We need the beam that carries a fruit tray out to the right of a small wheeled robot. Measure sideways from the robot's centreline.

Two side rails run fore and aft at 172 mm left and right, with their undersides 75 mm above the floor. At the beam's station an M5 bolt passes up into each rail, with its head below the beam. Each bolt brings a loose sleeve, 10 mm outside, that must take its clamping force. The tray's upright post stands 398 mm to the right; it is 25 mm square aluminium tube with a 2 mm wall.

Fruit, tray and post weigh 25 N together. Keep the beam at least 40 mm above the floor, with room for bolt heads beneath. The air is humid. Five a year.

The beam overhangs the nearer bolt by 226 mm, so 25 N gives 5.7 N m. I use 25 mm square 6063-T6 tube with a 2 mm wall, the same section as the post. At the drilled section the stress is about 6 MPa. The tube hangs from 75 down to 50 mm, which leaves 10 mm for bolt heads.

Sawing and drilling give it its shape. The outer end is cut at 45 degrees, so that it meets a matching cut on the post and both tube ends close in one welded corner. The inner end runs 20 mm past the far bolt.

A bolt through bare tube would squeeze the walls together. The upper wall is therefore opened to 10.2 mm at both bolts, 344 mm apart. The sleeve drops in and stands on the lower wall, where the hole is only 5.5 mm.

The model, in build123d:

```python
"""Outrigger. The origin is on the post's axis, at half the tube's height; z runs along the beam to the robot's left, x is up.

AHEAD and LEFT are named for the robot's own axes; in this part they point up and forward.
"""

from build123d import *

M3, M4, M5, M6, M8 = 3, 4, 5, 6, 8
CLEAR = {M3: 3.4, M4: 4.5, M5: 5.5, M6: 6.6, M8: 9}
TUBE, TUBE_WALL, TUBE_R = 25, 2, 0.5
RAIL_Y = 172
CRUSH_D = 10
CRUSH_HOLE = CRUSH_D + 0.2
TRAY_Y = -398
OUTRIGGER_L = RAIL_Y + 20 - TRAY_Y
TOP = (Align.CENTER, Align.CENTER, Align.MAX)
AHEAD = (1, 0, 0)
LEFT = (0, 1, 0)
SIDES = (-1, 1)  # right, left


def facing(point, z, x=None):
    return Plane(point, x_dir=x, z_dir=z).location


def drilled(d, depth, places):
    with Locations(*places):
        Cylinder(d / 2, depth, align=TOP, mode=Mode.SUBTRACT)


def square_tube(length):
    """Along z, from half a section before the origin."""
    with BuildSketch(Plane.XY.offset(-TUBE / 2), mode=Mode.PRIVATE) as section:
        RectangleRounded(TUBE, TUBE, TUBE_R)
        Rectangle(TUBE - 2 * TUBE_WALL, TUBE - 2 * TUBE_WALL, mode=Mode.SUBTRACT)
    extrude(section.sketch, length + TUBE / 2)


def sleeve_seats(stations):
    """Bolt holes across a square tube; a crush sleeve drops in from above and stands on the lower wall."""
    places = [facing((TUBE / 2, 0, z), AHEAD) for z in stations]
    drilled(CRUSH_HOLE, TUBE / 2, places)
    drilled(CLEAR[M5], TUBE, places)


MITRE = Plane((0, 0, 0), LEFT, (-1, 0, 1))

with BuildPart() as tube:
    square_tube(OUTRIGGER_L)
    split(bisect_by=MITRE)
    sleeve_seats([side * RAIL_Y - TRAY_Y for side in SIDES])

result = tube.part
```
